When a breaker gets its closing order, a hooked catch pulls this lever forward, with up to 100 N, and so turns the 10 mm latch shaft that it is fixed to, by 21°; the shaft has a flat 0.5 mm deep that looks rearward. From the shaft's axis, rearward and upward positive, the 4 mm thick hook waits 0.25 mm behind the vertical and reaches up to 10 mm below the axis, and after a closing it may land on the lever and must slide there without turning it. A light spring from a post at (33.5, 16.4) mm, about 3 N at rest and 7 N at full swing, returns the lever until it rests against the underside of a second 10 mm shaft at (13, 12); build 1,500 a year.

The hook's 100 N puts only about 11 MPa on the tooth's root, so strength doesn't matter and a flat laser-cut plate of S355 is enough. I make it 4 mm thick to match the hook that pulls it.

The plate has three working features round an 8.5 mm radius hub. Below, a tooth reaches 12 mm from the axis. The hook therefore catches 2 mm of its upright face. In front of that face the tooth's rim is an arc about the shaft, so a hook that lands on it slides without turning the lever. To the rear, an eye with a 2.5 mm hole sits 14 mm out and takes the spring. Above it, a heel with a 3 mm radius meets the second shaft from below and sets the rest position, so no separate stop pin is needed.

The hole is D-shaped and 0.02 mm under the shaft's size. A laser holds only about 0.1 mm, so it cuts this hole 0.4 mm small, and a broach then brings it to 9.98 mm, and 9.48 mm across the flat. The press fit holds the lever, and the flat sets its angle.

The model, in CadQuery:

```python
"""Latch lever."""

from math import acos, atan2, cos, degrees, dist, radians, sin
import cadquery as cq


def polar(centre, radius, angle):
    return (centre[0] + radius * cos(radians(angle)), centre[1] + radius * sin(radians(angle)))


def heading(a, b):
    return degrees(atan2(b[1] - a[1], b[0] - a[0]))


def shifted(point, du, dv):
    return (point[0] + du, point[1] + dv)


PRESS = 0.02
PLATE_T = 4
EYE_R = 3.5
EYE_D = 2.5
OPEN_LATCH = (25, 247)
CLOSE_LATCH = (12, 235)
LATCH_D = 10
LATCH_HUB = 8.5
FLAT_DEPTH = 0.5
CATCH_TOOTH_R = 12
LATCH_EYE = shifted(CLOSE_LATCH, 14, 0)

# (y, z) of the product, for a piece whose origin lies at the closing latch
SIDE = cq.Workplane("YZ", origin=(0, -CLOSE_LATCH[0], -CLOSE_LATCH[1]))


def plate(sketch):
    return sketch.extrude(PLATE_T / 2, both=True)


def disc(centre, d):
    return plate(SIDE.pushPoints([centre]).circle(d / 2))


def arm(a, b, r):
    """Two round ends and their tangents."""
    middle = ((a[0] + b[0]) / 2, (a[1] + b[1]) / 2)
    return plate(SIDE.pushPoints([middle]).slot2D(dist(a, b) + 2 * r, 2 * r, heading(a, b)))


def d_section(centre, d):
    """A round with one flat, which looks along the sketch's x axis."""
    half = degrees(acos(1 - 2 * FLAT_DEPTH / d))
    a, b = polar(centre, d / 2, -half), polar(centre, d / 2, half)
    return plate(SIDE.moveTo(*a).lineTo(*b).threePointArc(polar(centre, d / 2, 180), a).close())


def make_latch_lever():
    """Fast on the closing latch: the catch pulls its tooth, and its spring draws its heel back against the opening latch's shaft."""
    back, heel_r = (-90, -104, -118), 3
    heel = polar(OPEN_LATCH, LATCH_D / 2 + heel_r, -100)
    rim = [polar(CLOSE_LATCH, CATCH_TOOTH_R, way) for way in back[::-1]]
    tooth = plate(
        SIDE.moveTo(*rim[0])
        .threePointArc(rim[1], rim[2])
        .lineTo(*CLOSE_LATCH)
        .lineTo(*polar(CLOSE_LATCH, LATCH_HUB - 1, back[-1] - 25))
        .close()
    )
    return (
        disc(CLOSE_LATCH, 2 * LATCH_HUB)
        .union(tooth)
        .union(arm(CLOSE_LATCH, LATCH_EYE, EYE_R))
        .union(arm(CLOSE_LATCH, heel, heel_r))
        .cut(d_section(CLOSE_LATCH, LATCH_D - PRESS))
        .cut(disc(LATCH_EYE, EYE_D))
    )


result = make_latch_lever()
```
